All the power and signals of a robot arm enter through this piece, which closes a window in the rear of its cast base. Positions run from the window's centre, x to the right and y up, in mm.

- Window 168 x 130; the flat face round it is 216 x 186. M5 threads lie at x = ±94, y = -76, 0 and 76.
- Power connector at (-26, -42): body 85 x 34, flange 113 x 43, four M4 screws at 103 x 32.
- Round signal connector at (58, -42): thread 32 across, collar 42, nut behind.
- A circuit board hangs behind on five pressed-in standoffs with 4.2 mm shanks, at (±65, 7), (±65, 53) and (0, 23).
- An earth bush 20 across is welded on behind, at (30, -11).
- Plugs are pushed and pulled by hand. Workshop dust.
- Yearly need: 120.

A flat sheet does this job, since everything mounts square to it. It is laser cut from 3 mm DC01, so the connector openings and all the holes come from one program without tools. At 208 x 176 mm with 6 mm corners, it covers the window and stays within the cast face.

The power opening is 86 x 35 mm and the signal hole 32.3 mm. Set as asked, the power flange and the signal collar clear each other by 6.5 mm.

The power connector's four M4 screws go straight into the sheet. Its 3 mm hold about four turns of thread, enough for plugging by hand, and no nuts have to be held behind. The standoffs are pressed into five 4.2 mm holes, so the board hangs on the plate and comes out with it. The cut edges are tumbled, and the plate is powder coated once the earth bush is welded on. The bush's face and thread, the four M4 threads and the five standoff holes are masked, since powder there would insulate the earth lead, bind the screws and leave the holes too tight for the standoffs.

CAD program (OpenSCAD, mm):

```openscad
// Socket plate.

$fn = 96;

CLEARANCE_5 = 5.5;
CENTRE = [[0, 0]];

function grid(xs, ys) = [for (x = xs, y = ys) [x, y]];
function corners(a, b) = grid([-a / 2, a / 2], [-b / 2, b / 2]);
function spaced(count, pitch, middle = 0) =
    [for (k = [0 : count - 1]) middle + (k - (count - 1) / 2) * pitch];

SOCKET_PLATE = [208, 176, 3];
SOCKET_SCREWS = grid([-94, 94], spaced(3, 76));
SIGNAL_SOCKET = [58, -42];
SOCKET_D = 32;
POWER_SOCKET = [-26, -42];
POWER_CUTOUT = [86, 35];
POWER_SCREW_D = 4;
POWER_SCREWS = corners(103, 32);
BOARD_MID = 30;
BOARD_HOLES = concat(corners(130, 46), [[0, -7]]);
STANDOFF_HOLE_D = 4.2;

module disc(d, at = CENTRE) {
    for (p = at)
        translate(p) circle(d = d);
}

module oblong(size, radius) {
    offset(r = radius)
        square([size[0] - 2 * radius, size[1] - 2 * radius], center = true);
}

linear_extrude(height = SOCKET_PLATE[2])
    difference() {
        oblong(SOCKET_PLATE, 6);
        disc(CLEARANCE_5, SOCKET_SCREWS);
        disc(SOCKET_D + 0.3, [SIGNAL_SOCKET]);
        translate(POWER_SOCKET) {
            oblong(POWER_CUTOUT, 2);
            disc(POWER_SCREW_D, POWER_SCREWS);
        }
        translate([0, BOARD_MID]) disc(STANDOFF_HOLE_D, BOARD_HOLES);
    }
```
